The lifting eye of an outdoor generator stands in a sunken well in the roof, and this part keeps the well's rain out of the engine room. Taking the eye's centre and the well's floor as datum, the eye is a plate 20 mm thick with a round head of 45 mm radius; a roof gutter in front has a 400 mm opening in its 5 mm side, whose inner face lies 75 mm ahead, and must receive the water. The roof's underside is 78 mm up and seals on this part through sponge 3 mm thick, to be squeezed by a third, a shackle pin 114 mm long must go in from either side, and the floor is 5 mm steel cut to suit; 200 are made a year.

Rain has to leave by the gutter only, so the wall closes three sides of the well and stays open in front. One strip with two bends does this without a corner weld that could leak.

It is 400 mm wide outside, which fills the gutter's opening. Inside, 185 mm is free on each side of the eye, enough for the 114 mm pin. The arms run forward through the thickness of the gutter's side, so they can be welded to it. The back's inner face stands 75 mm behind the eye's centre and leaves 30 mm behind its head.

At 76 mm high, the wall leaves 2 mm under the roof, which squeezes the 3 mm sponge by a third. The strip is laser-cut from 5 mm S235: it matches the floor and gutter for welding, and its edge gives the sponge a seat.

The model, in FreeCAD:

```python
"""Well wall."""

import FreeCAD as App
import Part
from FreeCAD import Vector

HEIGHT = 1970
SKIN = 2
POST_Y, POST_W, GUTTER_Z = 85, 200, 1890
POST_Y1 = POST_Y + POST_W / 2
SPONGE_GAP = 2
COLUMN_T = 5
EYE_Y = 255  # over the centre of gravity, with the tank full or empty
WELL_HALF_W, WELL_YS = 200, (POST_Y1 - 2 * COLUMN_T, EYE_Y + 80)  # the shackle's pin, 114 long, goes in from either side


def fillet_bends(shape, x, y, r):
    """Rounds the two upright edges at (-x, y) and (x, y)."""
    edges = [e for e in shape.Edges
             if abs(abs(e.CenterOfMass.x) - x) < 1e-4 and abs(e.CenterOfMass.y - y) < 1e-4]
    return shape.makeFillet(r, edges)


front, rear = POST_Y1 - COLUMN_T - EYE_Y, WELL_YS[1] - EYE_Y
inner_x, inner_y = WELL_HALF_W - COLUMN_T, rear - COLUMN_T
path = ((WELL_HALF_W, front), (WELL_HALF_W, rear), (-WELL_HALF_W, rear), (-WELL_HALF_W, front))
far = ((-inner_x, front), (-inner_x, inner_y), (inner_x, inner_y), (inner_x, front))
points = [Vector(x, y, 0) for x, y in path + far]
profile = Part.Face(Part.makePolygon(points + points[:1]))
wall = profile.extrude(Vector(0, 0, HEIGHT - SKIN - SPONGE_GAP - GUTTER_Z))
wall = fillet_bends(wall, inner_x, inner_y, COLUMN_T)
wall = fillet_bends(wall, WELL_HALF_W, rear, 2 * COLUMN_T)

result = wall
Part.show(result)
```
